Carries a six-axis robot arm on the floor and houses its first drive. Datum: first axis, floor z = 0, arm facing −x.
- Floor: four M10 on a 160 square; 6 H7 holes at (−66, ±92); blind 12 H7 at (60, −85); reference edges 100 from the axis at −x and +y
- Reducer on top: z = 198, pilot 80, twelve M5 on 100, driven from below
- Motor plate, from below: z = 160, pilot 128 with O-ring, flange 152, four M5 on 140 at 45°; greased gears need 28 above it; motor at x = −43 down to z = 40
- Stop block: pocket 20 × 42, R6, floor z = 192, centre x = 67.5; M5 at (69, ±13); 3.5 kN sideways
- Socket panel 124 × 174: foot at x = 99, z = 14, leaning in 4.5°; M4 on it at (0, 8), (±53, 9), (±55, 95), (0, 166)
- Bottom sheet at z = 10: M4 at (±35, ±88), (±87, ±40)
- 600 N m tipping, 230 N m twisting
- Coolant-proof; 400 a year

The base is a closed box with a motor inside and flanges at three levels. At 400 a year that is a sand casting in A356, with 6.5 mm walls and 1.1° of draft.

Tipping pulls 600 / (2 × 0.16) = 1.9 kN on each of two bolts, which 16 mm high feet take easily. A 10 mm recess between the feet leaves four pads to mill flat and room for the bottom sheet. Scalloped corners let a tool down onto the bolts.

The bores of 80 and 128 set the distance between the gears, so both are finished in one holding. The deck between them is 10 thick. A 30° lead-in at the mouth of the 128 bore keeps the O-ring from being cut.

The stop block's pocket takes the blow on the flat of its end wall, 8 mm wide between the corners: 3,500 / (8 × 6) = 73 MPa. That spares the screws. Two plugged ports at the front fill and vent the gear chamber. A boss near the sockets carries the earth screw.

The part in build123d (millimetres):

```python
"""Base."""

import math
from functools import cache
from typing import NamedTuple
from build123d import *

class Holes(NamedTuple):
    """Like holes. Each place lies where the head bears or the thread starts, with its z out of the metal."""
    at: list
    d: float
    depth: float
    kind: str = "drill"  # drill, ream or tap
    blind: bool = False
    head: tuple = ()  # diameter and height of a counterbore above the place
    sink: float = 0  # diameter of a countersink


class Seat(NamedTuple):
    """A stepped bore that goes down from a face: (diameter, depth) from the mouth inward."""
    at: Location
    steps: tuple
    lead: float = 0.5


class Hollow(NamedTuple):
    """A hollow-shaft strain-wave unit: flexspline face at z = 0, circular spline face at z = length."""
    d: float
    flange: float
    pilot_d: float
    ring: tuple  # bolt circle, count, screw
    out_d: float
    length: float
    out_pilot: tuple  # diameter, height
    out: tuple  # bolt circle, count, screw, tapped depth
    cup_d: float
    shaft_d: float
    bore: float
    shaft: tuple  # from z, to z
    end: tuple = ()  # bolt circle, count, screw and tapped depth in the shaft's end
    keyseats: tuple = ()
    pins: tuple = ()  # degrees round the bolt circle at which the flange has pin holes


def facing(way, x=0.0, y=0.0, z=0.0):
    """A place whose z points along an axis of the link."""
    z_dir = tuple((1 if way[0] == "+" else -1) * (axis == way[1]) for axis in "xyz")
    return Plane((x, y, z), x_dir=(0, 0, 1) if way[1] == "x" else (1, 0, 0), z_dir=z_dir).location


def up(z):
    return Pos(0, 0, z)


def down(z):
    return Pos(0, 0, z) * Rot(180, 0, 0)


def circle(at, d, count, first=0.0):
    """Places evenly spaced on a bolt circle."""
    return [at * Rot(0, 0, first + k * 360 / count) * Pos(d / 2, 0, 0) for k in range(count)]


def spots(at, points):
    return [at * Pos(u, v, 0) for u, v in points]


def corners(u, v, centre=(0, 0)):
    return [(centre[0] + a * u, centre[1] + b * v) for a in (-1, 1) for b in (-1, 1)]


PITCH = {3: 0.5, 4: 0.7, 5: 0.8, 6: 1, 8: 1.25, 10: 1.5}  # ISO 261 coarse
TAP_DRILL = {3: 2.5, 4: 3.3, 5: 4.2, 6: 5, 8: 6.8, 10: 8.5}
CLEAR = {3: 3.4, 4: 4.5, 5: 5.5, 6: 6.6, 8: 9}  # ISO 273 medium
DRILL_POINT = 118
DRAFT = 1.1
SLOPE = math.tan(math.radians(DRAFT))
J1_UNIT = Hollow(142, 26, 122, (132, 12, 5), 112, 54, (80, 4), (100, 12, 5, 10), 80, 45, 36, (-3, 74), end=(40.5, 6, 3, 7), pins=(140, 190))
FOOT, FOOT_HIGH, FOOT_EDGE = (194, 196, 18), 16, 2
BASE_LOW, BASE_WAIST, BASE_HIGH = (192, 194, 48), (183, 185, 60), (164, 164, 80)  # length, width, corner radius
BAND_Z, WAIST_Z, COLLAR_Z = 22, 90, 186
COLUMN_R, DECK_Z, BASE_WALL = 83, 198, 6.5
SCALLOP, SCALLOP_R = (56, 61), 20
DATUM, DATUM_Z, DATUM_PADS = 100, 15, ((56, 8), (80, 8))  # reference edges, at the front and on the right
RECESS_Z, RECESS, RECESS_R, ARCHES = 10, ((109, 190), (188, 126)), 20, (80, 96)
HATCH, HATCH_Z = 164, 25
HOUSING_HALF, HOUSING_Z, HOUSING_R = 64, (13, 188), 45
BASE_LUG = (95, 12, 190)  # reach, width, underside
LEDGE_Z, CHAMBER_D, CHAMBER = 160, 128, 28  # gear chamber
PANEL_TILT = 4.5
AT_PANEL = Pos(99, 0, 14) * Rot(0, -PANEL_TILT, 0) * Plane.YZ.location
PANEL_OPENING = (94, 112, 6)
WINDOW_V = 71
BASE_PILOT = Seat(up(DECK_Z), ((J1_UNIT.out_pilot[0], DECK_Z - LEDGE_Z - CHAMBER),))
BASE_CHAMBER = Seat(down(LEDGE_Z - 4), ((154, 4), (CHAMBER_D, 4 + CHAMBER)), 0)
CHAMBER_LEAD = (30, 1.2)  # degrees and length of the lead-in for the motor plate's O-ring
EARTH_AT, EARTH_BOSS = (73, 45, 29), (15, 15)  # the earth screw's bare face, on a boss beside the main socket: wide, high
EARTH_TAP = Holes([Pos(*EARTH_AT) * down(0)], 4, 8.5, "tap", True, head=(17, 2))
FLOOR_BOLTS = Holes(spots(down(0), corners(80, 80)), 12, FOOT_HIGH)
FLOOR_DOWELS = Holes(spots(down(0), [(-66, -92), (-66, 92)]), 6, FOOT_HIGH, "ream")
FLOOR_PIN = Holes(spots(down(0), [(60, 85)]), 12, 8, "ream", True)
FLOOR_JACK = Holes(spots(down(0), [(65, -90)]), 8, FOOT_HIGH, "tap")  # takes a screw that lifts the base off its pins
BOTTOM_POINTS = corners(35, 88) + corners(87, 40)
PANEL_POINTS = [(0, 166), (-55, 95), (55, 95), (-53, 9), (53, 9), (0, 8)]
BOTTOM_TAPS = Holes(spots(down(RECESS_Z), BOTTOM_POINTS), 4, 7, "tap", True)
PANEL_TAPS = Holes(spots(AT_PANEL, PANEL_POINTS), 4, 7.5, "tap", True)
DECK_HOLES = Holes(circle(up(DECK_Z), *J1_UNIT.out[:2]), CLEAR[5], BASE_PILOT.steps[0][1])
LEDGE_RING = (140, 4, 45)
LEDGE_TAPS = Holes(circle(down(LEDGE_Z), *LEDGE_RING), 5, 10, "tap", True)
PORT_ANGLE = 26
GREASE_PORTS = Holes([Rot(0, 0, PORT_ANGLE) * facing("-x", -r, 0, z) for r, z in ((76, 184.5), (79, 169))], 6, 16, "tap", head=(12, 12))
STOP_FOOT, STOP_FOOT_X, STOP_FOOT_Z = (20, 42, 6), 67.5, (192, 200)  # let into the deck, which takes the blow off its screws
STOP_POINTS = [(69, -13), (69, 13)]
BLOCK_TAPS = Holes(spots(up(STOP_FOOT_Z[0]), STOP_POINTS), 5, 13, "tap", True)


def across(y):
    """The plane at y, on which a sketch's x and y are the link's x and z."""
    return Plane.XZ.offset(-y)


def rounded(wide, high, radius, centre=(0, 0), inset=0.0):
    with BuildSketch() as sketch:
        with Locations(centre):
            RectangleRounded(wide - 2 * inset, high - 2 * inset, radius - inset)
    return sketch.sketch


def polygon(points, radius=0.0):
    with BuildSketch() as sketch:
        with BuildLine():
            Polyline(*points, close=True)
        make_face()
        if radius:
            fillet(sketch.vertices(), radius)
    return sketch.sketch


def slab(sketch, y0, y1, mode=Mode.ADD):
    """Extrudes a side-view sketch from y0 to y1."""
    extrude(across(y0) * sketch, amount=abs(y1 - y0), dir=(0, y1 - y0, 0), mode=mode)


def post(at, d, length, mode=Mode.ADD, taper=0.0):
    """A round boss or bore that starts at each place; taper is its slope, narrowing away from there."""
    with Locations(*(at if isinstance(at, list) else [at])):
        if taper:
            Cone(d / 2, d / 2 - taper * length, length, align=(Align.CENTER, Align.CENTER, Align.MIN), mode=mode)
        else:
            Cylinder(d / 2, length, align=(Align.CENTER, Align.CENTER, Align.MIN), mode=mode)


def spun(points):
    """The solid that a half section of (radius, z) sweeps about z."""
    with BuildPart() as part:
        revolve(Plane.XZ * polygon(points), Axis.Z)
    return part.part


def drilled_depth(holes):
    """How deep the drill's full diameter goes: a tap and a reamer need room under their tips."""
    return holes.depth + holes.blind * {"drill": 0, "ream": 1, "tap": 3 * PITCH.get(holes.d, 0)}[holes.kind]


def drill_size(holes):
    return {"drill": holes.d, "ream": holes.d - 0.2, "tap": TAP_DRILL.get(holes.d)}[holes.kind]


def drill(*patterns):
    """Cuts patterns of holes in the part being built."""
    tools = []
    for holes in patterns:
        r, core, deep = holes.d / 2, drill_size(holes) / 2, drilled_depth(holes)
        if holes.head:
            points = [(0, holes.head[1]), (holes.head[0] / 2, holes.head[1]), (holes.head[0] / 2, 0), (r, 0)]
        else:
            points = [(0, 0), (holes.sink / 2, 0), (r, r - holes.sink / 2)] if holes.sink else [(0, 0), (r, 0)]
        points.append((r, -holes.depth))
        if deep > holes.depth:
            points += [(core, -holes.depth), (core, -deep)]
        tool = spun(points + [(0, -deep - holes.blind * core / math.tan(math.radians(DRILL_POINT / 2)))])
        tools += [at * tool for at in holes.at]
    add(tools, mode=Mode.SUBTRACT)


def bore(*seats):
    """Cuts stepped seats, each step with its lead-in, in the part being built."""
    for seat in seats:
        points, z = [(0, 0)], 0
        for d, depth in seat.steps:
            points += [(d / 2 + seat.lead, z), (d / 2, z - seat.lead)] if seat.lead else [(d / 2, z)]
            points.append((d / 2, -depth))
            z = -depth
        add(seat.at * spun(points + [(0, z)]), mode=Mode.SUBTRACT)


def scallops(grow=0.0):
    """The four hollows that clear the floor bolts."""
    size = 100
    with BuildPart() as part:
        for centre in corners(SCALLOP[0] + size / 2, SCALLOP[1] + size / 2):
            low, high = FOOT_HIGH - 3 * grow, DECK_Z + 1
            loft([up(z) * rounded(size, size, SCALLOP_R, centre, -grow - SLOPE * (z - FOOT_HIGH)) for z in (low, high)])
    return part.part


def recess_outline(inset=0.0):
    """The cross between the four feet."""
    with BuildSketch() as sketch:
        for wide, deep in RECESS:
            add(rounded(wide, deep, RECESS_R, inset=inset))
        fillet(sketch.vertices().sort_by_distance((0, 0, 0))[:4], 10 + inset)
    return sketch.sketch


@cache
def base_skin():
    with BuildPart() as housing:
        with BuildSketch(Plane.YZ.offset(30)) as front:
            narrow = HOUSING_HALF - SLOPE * (HOUSING_Z[1] - HOUSING_Z[0])
            add(polygon([(-HOUSING_HALF, HOUSING_Z[0]), (HOUSING_HALF, HOUSING_Z[0]), (narrow, HOUSING_Z[1]), (-narrow, HOUSING_Z[1])]))
            fillet(front.vertices().group_by(Axis.Y)[-1], HOUSING_R)
        extrude(amount=COLUMN_R)
        split(bisect_by=Plane(AT_PANEL), keep=Keep.BOTTOM)
    with BuildPart() as part:
        loft([up(z) * rounded(*BASE_LOW, inset=SLOPE * (z - BAND_Z)) for z in (FOOT_HIGH - FOOT_EDGE, BAND_Z)])
        loft([up(BAND_Z) * rounded(*BASE_LOW), up(WAIST_Z) * rounded(*BASE_WAIST), up(COLLAR_Z) * rounded(*BASE_HIGH)])
        post(up(LEDGE_Z), 2 * COLUMN_R + 1, DECK_Z - LEDGE_Z, taper=SLOPE)
        add(scallops(), mode=Mode.SUBTRACT)
        add(housing.part)
        with BuildPart() as foot:
            extrude(up(FOOT_HIGH) * rounded(*FOOT), amount=FOOT_HIGH, dir=(0, 0, -1), taper=DRAFT)
            fillet(foot.edges().group_by(Axis.Z)[-1], FOOT_EDGE)
        extrude(Plane.YZ.offset(-DATUM) * rounded(*DATUM_PADS[0], 3, (0, DATUM_Z)), amount=8)
        slab(rounded(*DATUM_PADS[1], 3, (0, DATUM_Z)), DATUM, DATUM - 8)
        reach, wide, under = BASE_LUG
        slab(polygon([(COLUMN_R - 5, under - 4.5), (reach, under + 2), (reach, DECK_Z), (COLUMN_R - 5, DECK_Z)]), -wide / 2, wide / 2)
    return part.part


@cache
def base_room():
    share = (LEDGE_Z - 4 - BAND_Z) / (COLLAR_Z - BAND_Z)
    top = [low + (high - low) * share for low, high in zip(BASE_LOW, BASE_HIGH)]
    with BuildPart() as part:
        loft([up(HATCH_Z) * rounded(*BASE_LOW, inset=BASE_WALL), up(LEDGE_Z - 4) * rounded(*top, inset=BASE_WALL)])
        extrude(rounded(HATCH, HATCH, 10), amount=HATCH_Z)
        add(scallops(BASE_WALL), mode=Mode.SUBTRACT)
        extrude(AT_PANEL * rounded(*PANEL_OPENING, (0, WINDOW_V)), amount=-45)
        wide, high = EARTH_BOSS
        extrude(Pos(*EARTH_AT) * up(-EARTH_TAP.head[1]) * rounded(wide, 2 * wide, wide / 2 - 0.5, (0, wide / 2)), amount=high, mode=Mode.SUBTRACT)
    return part.part


@cache
def make_base():
    with BuildPart() as part:
        add(base_skin())
        add(base_room(), mode=Mode.SUBTRACT)
        with BuildSketch():
            add(recess_outline())
            Rectangle(ARCHES[0], 2 * DATUM + 10)
            Rectangle(2 * DATUM + 10, ARCHES[1])
        extrude(amount=RECESS_Z, mode=Mode.SUBTRACT)
        bore(BASE_CHAMBER, BASE_PILOT)
        slope = math.tan(math.radians(CHAMBER_LEAD[0]))
        post(up(LEDGE_Z), CHAMBER_D + 2 * slope * CHAMBER_LEAD[1], 2 * CHAMBER_LEAD[1], Mode.SUBTRACT, slope)
        extrude(up(STOP_FOOT_Z[0]) * stop_foot(), amount=DECK_Z - STOP_FOOT_Z[0], mode=Mode.SUBTRACT)
        drill(FLOOR_BOLTS, FLOOR_DOWELS, FLOOR_PIN, FLOOR_JACK, BOTTOM_TAPS, PANEL_TAPS, DECK_HOLES, LEDGE_TAPS, GREASE_PORTS, EARTH_TAP, BLOCK_TAPS)
    return part.part


def stop_foot(inset=0.0):
    return rounded(*STOP_FOOT, (STOP_FOOT_X, 0), inset)


result = make_base()
```
